Bare sheet edges at hand height need covering. This piece edges the lower right side of a marking head's hood, at 300 a year.

The edge is 1.5 mm sheet with a thin coat of powder. Measure from the front corner, where the centre lines of the front and side sheets cross. From there the edge runs straight back for 166.75 mm, until the sheet starts to bend inward. A like edging on the front sheet meets this one at the corner, and the joint should look neat.

Inside the hood a steel gusset stands 1.5 mm from the sheet's inner face. The hood is lifted straight up past it for service, and the edging must neither catch nor come off. It has to go on by hand and stay on beside a hammering machine. Expect oil and metal dust.

A constant section along a straight edge is an extrusion, and PVC grips, seals off the burr and stands oil. It comes in long lengths and is sawn to 166.5 mm along the sheet's centre line, just short of the bend.

The section is a U, 7 mm high with 0.9 mm walls. Its slot is 1.7 mm wide, so it slides over the coated sheet, and two lips near the mouth close to 1.2 mm to pinch it. No glue is needed.

The inner side stands 1 mm off the sheet, which leaves 0.5 mm to the gusset. Its top edge is bevelled by 1.5 mm, so it slides past anything it meets as the hood goes up. The outer side swells by 0.4 mm at half the slot's depth, 4 mm above the underside.

The front end is cut at 45° to meet the front edging in a mitre. Its tip reaches 2.15 mm past the corner of the centre lines, so the piece is 168.65 mm long overall. The rear end is square.

The part in build123d (millimetres):

```python
"""Right trim."""

import math
from build123d import *

X, Y, Z = (1, 0, 0), (0, 1, 0), (0, 0, 1)
HEAD_BACK = -86
HEAD_FRONT = -254.5
HOOD_T = 1.5
HOOD_BEND = 1
HOOD_D = HEAD_BACK + HOOD_T - HEAD_FRONT
TRIM_H, TRIM_WALL, TRIM_GRIP, TRIM_PLAY, TRIM_BEAD, TRIM_BEVEL = 7, 1, 0.15, 0.1, 0.4, 1.5
TRIM_SIDE_L = HOOD_D - HOOD_T - HOOD_BEND - 1


def outline(corners):
    """A face through corners (x, y), each rounded if it has a radius as its third number."""
    stops = []
    for before, corner, after in zip([corners[-1], *corners], corners, [*corners[1:], corners[0]]):
        p, r = Vector(*corner[:2]), corner[2] if len(corner) > 2 else 0
        a, b = (Vector(*before[:2]) - p).normalized(), (Vector(*after[:2]) - p).normalized()
        half = math.radians(a.get_angle(b)) / 2
        stops.append((p + a * (r / math.tan(half)), p + (a + b).normalized() * (r / math.sin(half) - r), p + b * (r / math.tan(half))) if r else (p,))
    edges = []
    for stop, following in zip(stops, [*stops[1:], stops[0]]):
        if len(stop) == 3:
            edges.append(Edge.make_three_point_arc(*stop))
        if (following[0] - stop[-1]).length > 1e-6:
            edges.append(Edge.make_line(stop[-1], following[0]))
    return Face(Wire(edges))


def span(size, middle=0):
    return middle - size / 2, middle + size / 2


def prism(face, axis, ends, mode=Mode.ADD):
    """Extrudes a sketch along an axis; it is drawn in (y, z), (x, z) or (x, y)."""
    plane, way = {"X": (Plane.YZ, X), "Y": (Plane.XZ, Y), "Z": (Plane.XY, Z)}[axis]
    extrude(Pos(Vector(way) * ends[0]) * (plane * face), ends[1] - ends[0], dir=way, mode=mode)


def trim_section():
    """Across the hood's edge; its outside is toward -u, and its lips pinch the sheet. The inner lip is bevelled, so it hooks nothing as the hood is lifted."""
    out, slot, lip, top = HOOD_T / 2 + TRIM_WALL, HOOD_T / 2 + TRIM_PLAY, HOOD_T / 2 - TRIM_GRIP, TRIM_H - TRIM_WALL
    jaw = [(slot, top), (lip, top - 0.6), (lip, top - 1.6), (slot, top - 3), (slot, 0)]
    return [(-out, -TRIM_WALL), (out, -TRIM_WALL), (out, top - TRIM_BEVEL), *jaw, *[(-u, z) for u, z in reversed(jaw)], (-out, top), (-out - TRIM_BEAD, top / 2)]


length = TRIM_SIDE_L
start = 1
end = 0

over = 5
with BuildPart() as trim:
    prism(outline(trim_section()), "X", (-over, length + over))
    prism(outline([(-over * start, -over), (length + over * end, -over), (length - over * end, over), (over * start, over)]), "Z", span(2 * TRIM_H), Mode.INTERSECT)

result = trim.part
```
